Each thumb axis of a prosthetic hand is turned by a small gearmotor through a worm that must hold the thumb with the power off, and one design, 400 a year, has to serve both axes. All lengths are from the motor's face: a 2 mm knurled shaft stands out 4.5 mm, a 0.3 mm thrust washer lies on the face, the gear's centre is level with 8 mm, and a nickel-plated bronze bearing plate with a 2.07 mm hole lies from 12 to 14.28 mm. The gears have module 0.5 and a 20 degree pressure angle, with 24 teeth in bare bronze at 10 mm centre distance or 56 to the full circle in nickel-plated bronze at 18 mm, and push along the worm with up to 150 N either way, in grease but open to dust.

Both centre distances leave the same pitch diameter: 2 × 10 − 12 = 8 mm, and 2 × 18 − 28 = 8 mm. A single start then has a lead angle of atan(0.5 / 8) = 3.6 degrees, shallow enough to lock itself.

The worm is turned and threaded from 42CrMo4 bar in one piece with its journal, and left unplated; the grease keeps rust off the bare steel. Steel runs well on bronze, but the bearing plate and the 56-tooth gear are nickel-plated, and nickel galls on nickel: a plated worm would rub on its like at both, and a bare one would still not meet the bronze. The designers of those two pieces are therefore asked to leave off their plating too, at the same finished sizes.

The thread is 9 mm across and 7 mm long, because the 24-tooth wheel dips into it over 2 × √(6.5² − 5.5²) = 6.9 mm. The 56-tooth gear dips in over 2 × √(14.5² − 13.5²) = 10.6 mm, past both ends of the thread, but flanks touch only within 0.5 / tan 20° = 1.4 mm of the gear's centre, so 7 mm serves it too.

A 6 mm hub is reamed 2 mm for the shaft, 5.7 mm deep. At the far end a 3.2 mm shoulder stops 0.07 mm short of the bearing plate, and a 2 mm journal runs in it. Outward thrust presses on 4.7 mm² of shoulder, 150 / 4.7 = 32 MPa, but only once the worm has moved out by those 0.07 mm. The shaft is pressed into the worm and moves with it, so the gearmotor's buyer is asked to order it with at least 0.1 mm of end play in its shaft; with less than 0.07 mm, the shaft would take the pull first. Pressing the worm on pushes the shaft in, which leaves all of that play for the way out.

The model, in CadQuery, notes the bare steel and the gearmotor's end play:

```python
"""Worm, left unplated, to run on bare bronze."""

import math
import cadquery as cq

RUN = 0.07  # between the shoulder and the bearing plate; the gearmotor's shaft needs 0.1 of end play to let it close
GAP = 0.3  # the chamfer at the journal's end
SHAFT_D = 2
SHAFT_BORE = 6
MODULE = 0.5
PRESSURE_ANGLE = 20
WORM_D, WORM_CENTRE, WORM_LENGTH, WORM_HUB, WORM_LEAD = 8, 8, 7, 6, math.pi * MODULE
WORM_SHOULDER, WORM_JOURNAL, THRUST_WASHER = 3.2, 2, (5, 2.2, 0.3)
WORM_CAP_Z = 12
WORM_CAP_T = 2.28


def turned(*profile):
    """A solid of revolution about z from corners (diameter, z)."""
    return cq.Workplane("XZ").polyline([(d / 2, z) for d, z in profile]).close().revolve(360, (0, 0, 0), (0, 1, 0))


def worm_profile():
    tip, start, end = WORM_D + 2 * MODULE, WORM_CENTRE - WORM_LENGTH / 2, WORM_CENTRE + WORM_LENGTH / 2
    shoulder, top = WORM_CAP_Z - RUN, WORM_CAP_Z + WORM_CAP_T
    return [(WORM_HUB, THRUST_WASHER[2]), (WORM_HUB, start), (tip, start), (tip, end), (WORM_SHOULDER, end), (WORM_SHOULDER, shoulder),
            (WORM_JOURNAL, shoulder), (WORM_JOURNAL, top - GAP), (WORM_JOURNAL - 2 * GAP, top)]


root, tip, flank = WORM_D / 2 - 1.25 * MODULE, WORM_D / 2 + 1.2 * MODULE, math.tan(math.radians(PRESSURE_ANGLE))
narrow, wide = (WORM_LEAD / 4 + (r - WORM_D / 2) * flank for r in (root, tip))
helix = cq.Workplane(obj=cq.Wire.makeHelix(WORM_LEAD, WORM_LEAD, WORM_D / 2))
groove = (
    cq.Workplane("XZ")
    .polyline([(root, -narrow), (tip, -wide), (tip, wide), (root, narrow)])
    .close()
    .sweep(helix, isFrenet=True)
)

worm = turned((0, THRUST_WASHER[2]), *worm_profile(), (0, worm_profile()[-1][1])).rotate((0, 0, 0), (0, 0, 1), 90)
for turn in range(-3, 3):
    worm = worm.cut(groove.translate((0, 0, WORM_CENTRE + turn * WORM_LEAD)))
worm = worm.cut(cq.Workplane("XY").circle(SHAFT_D / 2).extrude(SHAFT_BORE))

result = worm
```
